Background: a wire spool turns in the open on a welding robot's side. It needs a guard against spatter and knocks from the side, through which the operator can see how much wire is left.

Requirements, in mm from the mounting plane, on the spool's axis:
- Spool: 200 across, from 20 to 75 out. It must lift off outward with the guard in place.
- Fixing: clamped against a flat plate by the spindle's 80 flange, with three M5 screws on a 64 circle at 30°, 150° and 270° (0° to the rear, 90° up).
- Wire: leaves the spool between 23 and 71 out, towards an eye 52 out, at 158 radius and 53°. At 120 radius it crosses between 36° and 50°.
- A bracket limits the radius to 135.
- 400 a year, indoors.

The guard must be clear and stand knocks, so it is a bowl of polycarbonate. Forming a heated sheet needs only one simple tool, which suits 400 a year; an injection mould for a bowl this size would not pay.

The bowl has a 2 mm wall and is 92 mm deep, so its rim stands 17 mm beyond the spool. The open front lets the spool lift straight off. Inside, the radius is 115 mm at the floor and widens by 3° a side, which releases it from the tool and leaves about 16 mm round the spool's inner flange. The corner at the floor has a 10 mm inside radius, so the sheet is drawn less thin there. Forming stretches the sheet to about 2.3 times the area of the bowl's mouth, so it must start 5 mm thick to leave about 2 mm on average; a 2 mm sheet would leave only 0.9 mm.

After forming, the wall is cut away from 10° to 110°, starting 22 mm from the back. The wire's whole path lies in this gap, from a full spool to an empty one. The gap's two inside corners, 22 mm from the back, are rounded to a 5 mm radius, because a knock can start a crack in polycarbonate at a sharp corner. The rounding takes up about 2.5° at each end of the gap, well clear of the wire. Three 6 mm holes take the M5 screws.

CAD program (build123d, mm):

```python
"""Spool cover."""

import math
from typing import NamedTuple
from build123d import *

XY = Plane.XY
XZ = Plane.XZ
CUT = Mode.SUBTRACT
PITCH = {2.5: 0.45, 3: 0.5, 4: 0.7, 5: 0.8, 6: 1, 8: 1.25, 10: 1.5, 12: 1.75}  # ISO 261
WIDE = ("seat", "bore", "recess")  # flat-bottomed: H7 with a lead-in, H7 behind a wider step, and plain
LEAD_IN = 0.5


class Round(NamedTuple):
    """A circle that an outline runs round. Its other points are corners, (u, v) or (u, v, radius)."""
    u: float
    v: float
    r: float


class Holes(NamedTuple):
    """Like holes in the face at that level, which looks along way. kind: drill, tap, ream, or one of WIDE."""
    plane: Plane
    level: float
    way: int
    points: list
    d: float
    depth: float
    kind: str = "drill"
    through: bool = False
    sink: tuple = ()  # (d, depth) of a counterbore, or (d,) of a 90 degree countersink
    cored: float = 0  # the diameter that is open before machining
    above: float = 0  # metal that stands in front of the face


class Pocket(NamedTuple):
    """A milled floor at that level, with the metal in front of it cleared inside the outline. An open one has no walls."""
    plane: Plane
    level: float
    way: int
    outline: list
    above: float
    unwalled: bool = False


def polar(r, angle, centre=(0, 0)):
    return centre[0] + r * math.cos(math.radians(angle)), centre[1] + r * math.sin(math.radians(angle))


def ring(pcd, count, start=0, centre=(0, 0)):
    return [polar(pcd / 2, start + 360 * k / count, centre) for k in range(count)]


def box(u0, u1, v0, v1, r=0):
    return [(u0, v0, r), (u1, v0, r), (u1, v1, r), (u0, v1, r)]


def level_plane(plane, level, way=1, point=(0, 0)):
    return Plane(plane.offset(level).from_local_coords(tuple(point)), plane.x_dir, plane.z_dir * way)


def facing(plane, level, way=1, point=(0, 0), turn=0):
    """The place of a part whose z axis looks out of a face."""
    return Location(level_plane(plane, level, way, point)) * Rot(0, 0, turn)


SPINDLE_SCREWS, COVER_T, COVER_R, COVER_DEPTH, COVER_GAP = ring(64, 3, 30), 2, 120, 92, (10, 110)


def border(points, inset=0):
    """An outline, moved inward by inset: (start, middle, end) of the arc at each of its points; all alike at a sharp corner."""
    spots, count = [complex(*p[:2]) for p in points], len(points)
    hand = -1 if sum((a.conjugate() * b).imag for a, b in zip(spots, spots[1:] + spots[:1])) < -1e-6 else 1
    radii = [p.r if isinstance(p, Round) else 0 for p in points]
    sides = []  # the outward normal of each straight, and its distance from the origin
    for k in range(count):
        run = spots[(k + 1) % count] - spots[k]
        lean = (radii[k] - radii[(k + 1) % count]) / abs(run)
        normal = run / abs(run) * complex(lean, -hand * math.sqrt(1 - lean**2))
        sides.append((normal, (normal.conjugate() * spots[k]).real + radii[k] - inset))
    arcs = []
    for k, point in enumerate(points):
        (n0, c0), (n1, c1) = sides[k - 1], sides[k]
        turn = (n0.conjugate() * n1).imag
        if radii[k]:
            centre, r, middle = spots[k], radii[k] - inset, (n1 - n0) * -1j * hand
        else:
            r = point[2] if len(point) > 2 else 0
            r = r and (max(r - inset, 0.5) if turn * hand > 0 else -max(r + inset, 0.5))
            centre, middle = 1j * (n0 * (c1 - r) - n1 * (c0 - r)) / turn, n0 + n1
        arcs.append([(p.real, p.imag) for p in (centre + r * n0, centre + r * middle / abs(middle), centre + r * n1)])
    return arcs


def outline(points, inset=0):
    arcs, edges = border(points, inset), []
    for (start, middle, end), following in zip(arcs, arcs[1:] + arcs[:1]):
        if math.dist(start, end) > 1e-6:
            edges.append(Edge.make_three_point_arc(start, middle, end))
        if math.dist(end, following[0]) > 1e-6:
            edges.append(Edge.make_line(end, following[0]))
    return Face(Wire(edges))


def slab(plane, points, *levels, mode=Mode.ADD):
    """An outline carried from level to level; a level (where, inset) gives draft or a chamfer."""
    levels = [level if isinstance(level, tuple) else (level, 0) for level in levels]
    faces = [plane.offset(where) * outline(points, inset) for where, inset in levels]
    if len(levels) == 2 and levels[0][1] == levels[1][1]:
        extrude(faces[0], levels[1][0] - levels[0][0], dir=plane.z_dir, mode=mode)
    else:
        loft(faces, ruled=True, mode=mode)


def spun(profile, place=Location()):
    return Solid.revolve(XZ * outline(profile), 360, Axis.Z).moved(place)


def turned(profile, place=Location(), mode=Mode.ADD):
    """A revolve of (radius, z) points about the z axis of place."""
    add(spun(profile, place), mode=mode)


def drilled_depth(holes):
    """How deep the drill's full diameter goes."""
    return holes.depth + (0 if holes.through else {"tap": 3 * PITCH.get(holes.d, 0), "ream": 1}.get(holes.kind, 0))


def drill_size(holes):
    return round(holes.d - {"tap": PITCH.get(holes.d, 0), "ream": 0.2 + holes.d % 0.05}.get(holes.kind, 0), 2)


def hole_profile(holes):
    r, top, end = holes.d / 2, holes.above, -holes.depth - 0.01 * holes.through
    if len(holes.sink) == 2:
        mouth = [(holes.sink[0] / 2, top), (holes.sink[0] / 2, -holes.sink[1]), (r, -holes.sink[1])]
    elif holes.sink or holes.kind == "seat":
        wide = holes.sink[0] / 2 if holes.sink else r + (LEAD_IN if holes.d > 30 else 0.3)
        mouth = [*[(wide, top)] * bool(top), (wide, 0), (r, r - wide)]
    else:
        mouth = [(r, top)]
    if holes.through or holes.kind in WIDE:
        return [(0, top), *mouth, (r, end), (0, end)]
    core, deep = drill_size(holes) / 2, -drilled_depth(holes)
    return [(0, top), *mouth, (r, end), *[(core, end), (core, deep)] * (deep < end), (0, deep - core * math.tan(math.radians(20)))]


def places(holes, lift=0):
    return [facing(holes.plane, holes.level + holes.way * lift, holes.way, p) for p in holes.points]


def taken(cut):
    """The solids that a set of holes or a pocket takes away."""
    if isinstance(cut, Pocket):
        return [Solid.extrude(cut.plane.offset(cut.level) * outline(cut.outline, -3 * cut.unwalled), cut.plane.z_dir * cut.way * (cut.above + 0.01))]
    return [spun(hole_profile(cut), place) for place in places(cut)]


def machine(*cuts):
    """Takes holes and pockets out of the piece."""
    if cuts:
        add([solid for cut in cuts for solid in taken(cut)], mode=CUT)


COVER_DRAFT, COVER_CORNER = 3, 10
COVER_HOLES = Holes(XY, COVER_T, 1, SPINDLE_SCREWS, 6, COVER_T, through=True)


def cover_inside(depth):
    return [(0, COVER_T), (COVER_R - 5, COVER_T, COVER_CORNER), (COVER_R - 5 + (depth - COVER_T) * math.tan(math.radians(COVER_DRAFT)), depth), (0, depth)]


COVER_WINDOW, COVER_WINDOW_FLOOR, COVER_WINDOW_CORNER = [(0, 0), polar(135, COVER_GAP[0]), polar(185, sum(COVER_GAP) / 2), polar(135, COVER_GAP[1])], 22, 5

with BuildPart() as cover:
    add(Solid.revolve(XZ * outline(cover_inside(COVER_DEPTH), -COVER_T).intersect(outline(box(0, 200, 0, COVER_DEPTH))).face(), 360, Axis.Z))
    turned(cover_inside(COVER_DEPTH + 1), mode=CUT)
    slab(XY, COVER_WINDOW, COVER_WINDOW_FLOOR, COVER_DEPTH + 1, mode=CUT)  # the wire leaves here
    corners = cover.edges().filter_by(GeomType.LINE).filter_by_position(Axis.Z, COVER_WINDOW_FLOOR - 0.1, COVER_WINDOW_FLOOR + 0.1)
    fillet(corners, COVER_WINDOW_CORNER)  # a knock could start a crack at a sharp corner
    machine(COVER_HOLES)

result = cover.part
```
